Track rollers run in mud on fixed shafts, and the rubber lip of their seal needs something to run on. This part sits on the shaft outside the bearing. Distances in mm, outward from the shaft's step.

- Shaft: 25 diameter up to the step, 20 beyond it.
- The bearing's inner ring ends 0.25 before the step and must stay free endwise.
- Lip seal 30 × 47 × 7, from 3.25 to 10.25, pressed into the roller. It is pushed on before this part, which then enters its lip.
- The roller's 47 bore ends at 14.75, with a 1 mm chamfer at its mouth.
- A shim and the frame begin at 17.75. An M12 bolt in the shaft's end clamps shim, part and step together.
- The roller turns at 82 rpm; this part stands still.
- No water may pass along the shaft, and mud should be kept off the lip.
- 6,000 a year.

The lip with grit under it would cut a groove in soft steel, so the sleeve is C45, turned from bar, hardened and ground on its 30 mm land. The rest is zinc plated.

It is 17.75 mm long and clamped against the shaft's step, so the bolt's force never reaches the bearing. The land's end tapers by 1 mm over 2.5 mm to enter the lip without turning it over.

Behind the seal the sleeve widens to a 46 mm shield. It begins at 11.25, 1 mm behind the seal, and runs 3.5 mm deep in the roller's bore. Up to the bore's chamfer, over 2.5 mm, it has 0.5 mm all round, a narrow gap to pack with grease.

The bore is 20.08 mm, an easy fit on the shaft. A groove in it, 2.8 mm wide and 23 mm in diameter, leaves 1.5 mm round the shaft for an O-ring of 2 mm cord, squeezed by a quarter, which shuts the way along the shaft.

The model, in CadQuery:

```python
"""Roller sleeve."""

import cadquery as cq

FRAME_HALF, PLATE_T = 88, 6
FRAME_INNER = FRAME_HALF - PLATE_T
RING_GROOVE = (2.8, 1.5)
ROLLER_BEARING = (25, 47, 12)
ROLLER_SHOULDER = 41
ROLLER_SEAL = (30, 47, 7)
BRACKET_T = 10
BRACKET_INNER = FRAME_INNER - BRACKET_T
SHIM_T = 1
SHAFT_D = 20
SEAL_GAP = 3.5
LEAD_IN = 0.5
SHIELD_GAP, SHIELD_PLAY = 1, 1  # the shield runs in the roller's bore, outward of the seal, in a gap packed with grease
SLEEVE_GROOVE_Z = 6  # an O-ring shuts the way between sleeve and shaft, squeezed by a quarter
END_FLOAT = 0.25
SLEEVE_PLAY = 0.08


def sleeve_section(shaft_d, seal, length):
    """The seal's lip runs on it, inward of its shield. Z = 0 lies toward the bearing."""
    r, out, rim = (shaft_d + SLEEVE_PLAY) / 2, seal[0] / 2, (seal[1] - SHIELD_PLAY) / 2
    shield = SEAL_GAP + seal[2] + SHIELD_GAP - END_FLOAT
    return [(r + LEAD_IN, 0), (out - 1, 0), (out, 2.5), (out, shield), (rim, shield), (rim, length - 1), (rim - 1, length), (r, length), (r, LEAD_IN)]


ROLLER_SLEEVE_Z = ROLLER_SHOULDER + ROLLER_BEARING[2] + END_FLOAT
ROLLER_SLEEVE = sleeve_section(SHAFT_D, ROLLER_SEAL, BRACKET_INNER - SHIM_T - ROLLER_SLEEVE_Z)

groove = (
    cq.Workplane("XY", origin=(0, 0, SLEEVE_GROOVE_Z))
    .circle(SHAFT_D / 2 + RING_GROOVE[1])
    .extrude(RING_GROOVE[0])
)

result = (
    cq.Workplane("XZ")
    .polyline(ROLLER_SLEEVE)
    .close()
    .revolve(360, (0, 0, 0), (0, 1, 0))
    .cut(groove)
)
```
